- An electron beam of up to 18 MeV strikes this part and makes X-rays. An air cylinder draws it 30 mm aside for electron treatment, and the beam must then pass freely.
- Datum: beam axis at x = 0; the cylinder's rod comes from +x, centred on y = 0, z = 0.
- Rod: end face at x = 45, with a 5.96 mm pilot that stands out 6 mm. A tongue 4 mm thick lies over the part's top at z = 6, from x = 25 to 45, with holes for M4 × 12 screws at (31, ±7).
- Cooling: water at 5 bar through two elbows, one on each side, with 8 mm spigots 8 mm long, soldered in.
- Strong radiation; no polymers.
- 250 a year, one per machine.

The beam's heat has to reach the water quickly, and the elbows are soldered, so the part is copper. A plain bar does the job: sawn to length, then drilled.

The section is 25 × 12 mm. The height brings the top face to the rod's tongue, and the width takes the two M4 threads, 14 mm apart.

The bar runs from x = −15 to 45. Drawn back 30 mm, its tip stands 15 mm clear of the beam axis.

One cross hole of 8.1 mm is both water channel and seat for the two spigots, with 0.05 mm all round for solder. It lies at x = 16, so its wall stays 12 mm from the beam axis and solid copper stands in the beam.

A reamed 6 mm hole, 9 mm deep, takes the pilot with room at its end, so the bar seats on the rod's face. Copper alone gives fewer X-rays than a denser metal would; I accept that for a one-piece target.

CAD program (OpenSCAD, mm):

```openscad
// Target.

$fn = 96;

PIPE_BORE = 8.1;
TARGET_DUCT = 16;
TARGET_SCREWS = [for (y = [-7, 7]) [31, y]];

eps = 0.01;

difference() {
    translate([-15, -12.5, -6])
        cube([60, 25, 12]);

    translate([36, 0, 0])
        rotate([0, 90, 0])
            cylinder(d = 6, h = 9 + eps);

    for (spot = TARGET_SCREWS)
        translate(spot)
            cylinder(d = 4, h = 12 + 2 * eps, center = true);

    translate([TARGET_DUCT, 0, 0])
        rotate([90, 0, 0])
            cylinder(d = PIPE_BORE, h = 25 + 2 * eps, center = true);
}
```
